- A display's glass pane stands on this part, between two steel jaws.
- Pane: 4 mm thick, 698 mm wide, 14 kg with its display. It rests on a 3 mm rubber strip, which needs a straight support at least 600 mm long.
- Jaws: a 2.7 mm sheet on one side and a 6.4 mm plate on the other. The part keeps them apart. Above it, each jaw presses a foam strip, 2.8 mm thick when free, against the glass; the foam seals well when squeezed by about 30 %.
- Screws, M5, measured from the pane support's middle: through the sheet at 0 and ±224 mm, through the plate at ±56, ±168 and ±280 mm. All lie 7.9 mm below the rubber.
- Room: edge trims on the sheet begin 20.5 mm below the rubber.
- Indoors, out of sight; 200 a year.

The gap between the jaws settles the thickness. The glass takes 4 mm, and two foam strips squeezed by 30 % take 1.97 mm each, so 7.94 mm is right. Bright flat bar comes in that size with true faces, so a sawn length of S235 needs no milling: 7.94 x 15.875 x 646 mm.

The 15.9 mm height centres the screws 7.9 mm below the rubber and stays about 4.6 mm clear of the trims. The pane's 137 N, spread over the length, is a trifle for this section.

Nine M5 threads are drilled and tapped right through in a jig: three for the sheet and six for the plate. The two rows are staggered, so no two screws meet in one hole. The plate can then be taken off to free the pane while the bar stays on the sheet.

The model, in build123d:

```python
"""Sill bar. The pane stands on it; its thickness sets the squeeze of the two pads.
Drawn lying on its side: y points up to the rubber, z from the plate to the sheet. The origin is the middle of the face on the plate, 7.9 mm below the rubber."""

from build123d import *

PLATE_T = 7.94
SILL_X = (-286, 360)
SILL_BAR_H = 15.875
SILL_SCREW_STEP = 112
SILL_L, SILL_MID = SILL_X[1] - SILL_X[0], (SILL_X[0] + SILL_X[1]) / 2
ON_Z = (Align.CENTER, Align.CENTER, Align.MIN)


def row(count, step, middle=0):
    return [middle + (k - (count - 1) / 2) * step for k in range(count)]


SILL_CLAMP_X, SILL_BAR_X = row(6, SILL_SCREW_STEP, SILL_MID), row(3, 2 * SILL_SCREW_STEP, SILL_MID)

with BuildPart() as bar:
    Box(SILL_L, SILL_BAR_H, PLATE_T, align=ON_Z)
    with Locations([(x - SILL_MID, 0) for x in SILL_CLAMP_X + SILL_BAR_X]):
        Hole(5 / 2)  # M5

result = bar.part
```
